Please close the side window of a robot's elbow casting and bring the cable conduit in through it. All sizes are from the window's centre, seen with the forearm level. The window is 62 mm wide and 100 mm high, in a flat pad of 86 × 122 mm with 10 mm corners that stands 2 mm proud of the wall, with tapped M5 holes 35 mm to each side and 53 mm above and below.

The conduit ends in a bought plastic fitting with an M40 × 1.5 thread 12 mm long. It must sit 19 mm below centre. Its body is 51 mm across, and its 6 mm nut goes on from inside. The conduit swings with the elbow and pulls with less than 50 N, some 50 mm out from the wall. Expect spatter and grinding dust. The fitter takes the cover off to reach the leads. 400 a year, one per robot.

This is a flat cover with five holes, so it is laser cut from S235 sheet, tumbled because a fitter handles it, and powder coated.

The conduit's pull makes 50 N × 50 mm = 2.5 N m. Across the 40.4 mm hole about 46 mm of sheet is left, and at 3 mm thickness that bears some 36 MPa. The fitting's thread still has 9 mm behind the sheet for its 6 mm nut, and the nut stays inside the window.

The outline is the pad's, 86 × 122 mm with 10 mm corners. That laps the window by 12 mm at the sides and 11 mm above and below, which gives a continuous face against dust, and leaves 7 mm from each screw's centre to the rounded corner. Four M5 screws hold it.

The part in CadQuery (millimetres):

```python
"""Side lid. Takes the conduit into the elbow.

Drawn from the window's centre, on the face that lies on the pad: y points down, z out of the elbow.
"""

import cadquery as cq

FITTING = (40, 1.5, 51, 34, 35)  # bulkhead fitting: thread, pitch, body and its length, bore
FITTING_HOLE = FITTING[0] + 0.4
WING_LID = (86, 122)
WING_LID_T = 3
WING_FITTING = (0, 19)
WING_BOLTS = [(35, 53), (-35, 53), (-35, -53), (35, -53)]
WING_BOLT_HOLE = 5.5  # M5 clearance

lid = (
    cq.Workplane("XY")
    .rect(*WING_LID)
    .extrude(WING_LID_T)
    .edges("|Z")
    .fillet(10)
)
lid = lid.cut(cq.Workplane("XY").center(*WING_FITTING).circle(FITTING_HOLE / 2).extrude(WING_LID_T))
lid = lid.cut(cq.Workplane("XY").pushPoints(WING_BOLTS).circle(WING_BOLT_HOLE / 2).extrude(WING_LID_T))

result = lid
```
